The housing of a self-shutting coolant plug to UQD04, 2,000 a year, for 25% propylene glycol at 6 bar and 15 bar in the proof test.

Positions run from the tip toward the hose.
- Rack socket: seals on an 11.07 mm nose, 16.1 mm long; needs a 15.4 mm collar from 19 to 21 and an 11.4 mm ball groove from 21.5 to 25.7; covers the plug up to 29.4. Its 7.14 mm stem enters the tip.
- Valve, flush with the tip when shut: head 7.15 mm with a 1 mm O-ring on a 5.6 mm groove floor, shoulder at 5, skirt 9.9 mm. It slides back 10.6 mm.
- Hose tail, screwed in from behind: 9.9 mm pilot, a face at 27.75 that squeezes a 10 x 1 O-ring, M13 x 0.5 thread, and a 14.9 mm head from 33 to 35.

A hose may pull sideways with 100 N at 50. A spanner must hold the housing during assembly.

Stainless 316 resists the coolant and keeps a fine finish on the nose. It is turned from 18 mm hexagon bar, so the spanner flats behind 29.4 mm come with the stock.

The bore at the tip is 7.25 mm: it passes the socket's stem and is also the valve's seat. It leaves the O-ring 0.825 mm, a squeeze of 17%. Behind it a 20° cone leads the ring back in each time the valve shuts.

A 10 mm chamber guides the skirt, and its front shoulder at 5 mm stops the valve. This leaves 0.53 mm of wall in the nose. With 100 N at the hose, the stress where the nose ends is 100 × 33.9 / 44.5 mm³ = 76 MPa, against a yield of about 205.

At the rear, a step at 27 mm faces the tail and gives the O-ring 0.75 mm, a 25% squeeze. The thread lies behind that ring, so thread-locker never meets the coolant. A 15 mm recess takes the tail's head flush.

CAD program (OpenSCAD, mm):

```openscad
// Plug body.

$fn = 96;

NOSE_D = 11.07;
NOSE_L = 16.1;
COLLAR_D = 15.4;
COLLAR_Z = [19, 21];
GROOVE_D = 11.4;
GROOVE_Z = [21.5, 25.7];
SEATED = 29.4;
SHOULDER_Z = 27;
HEX_AF = 18;
HEX_BEVEL = 2;
PLUG_L = 35;
EDGE = 0.4;
CONE = tan(30);
SEAT_D = 7.25;  // the seat takes the 7.14 stem of a UQD04 socket
SEAT_L = 2.5;
BREAK = 0.15;
LEAD_IN = tan(20);
THROAT_D = 8;
CHAMBER_D = 10;
CHAMBER_Z = 5;
THREAD_D = 13;
THREAD_PITCH = 0.5;
THREAD_Z = 27.8;
GLAND_D = THREAD_D - THREAD_PITCH;
GLAND_Z = 27;
HEAD_D = 15;
HEAD_Z = 33;
eps = 0.01;

// Revolves a closed outline of [radius, z] about Z.
module turned(points) {
    rotate_extrude() polygon(points);
}

// The turned outside of the plug, from the tip's rim to the hexagon.
function plug_outline() = [
    [NOSE_D / 2 - EDGE, 0],
    [NOSE_D / 2, EDGE / CONE],
    [NOSE_D / 2, NOSE_L],
    for (z = COLLAR_Z) [COLLAR_D / 2, z],
    for (z = GROOVE_Z) [GROOVE_D / 2, z],
    [COLLAR_D / 2, SHOULDER_Z],
    [COLLAR_D / 2, SEATED],
    [HEX_AF / 2 - EDGE, SEATED],
    [HEX_AF / 2 - EDGE + HEX_BEVEL, SEATED + HEX_BEVEL * CONE]
];

// The valve's seat, and the cone behind it that leads the O-ring in, from the chamber to the tip.
function seat_outline(d_from, d_to) = [
    [d_to / 2, CHAMBER_Z],
    [d_to / 2, SEAT_L + (d_to - d_from) / 2 / LEAD_IN],
    [d_from / 2, SEAT_L]
];

// The bores for the tail's head, thread and O-ring, from the plug's rear face inward.
function gland_outline() = [
    [HEAD_D / 2, PLUG_L],
    [HEAD_D / 2, HEAD_Z],
    [THREAD_D / 2, HEAD_Z],
    [THREAD_D / 2, THREAD_Z],
    [GLAND_D / 2, THREAD_Z],
    [GLAND_D / 2, GLAND_Z]
];

module body() {
    turned(concat(
        [[SEAT_D / 2, BREAK], [SEAT_D / 2 + BREAK, 0]],
        plug_outline(),
        [[HEX_AF / 2 - EDGE + HEX_BEVEL, PLUG_L - HEX_BEVEL * CONE], [HEX_AF / 2 - EDGE, PLUG_L]],
        gland_outline(),
        [[CHAMBER_D / 2, GLAND_Z], [CHAMBER_D / 2, CHAMBER_Z]],
        seat_outline(SEAT_D, THROAT_D)
    ));
}

module hexagon() {
    translate([0, 0, -eps])
        cylinder(h = PLUG_L + 2 * eps, d = HEX_AF / cos(30), $fn = 6);
}

intersection() {
    body();
    hexagon();
}
```
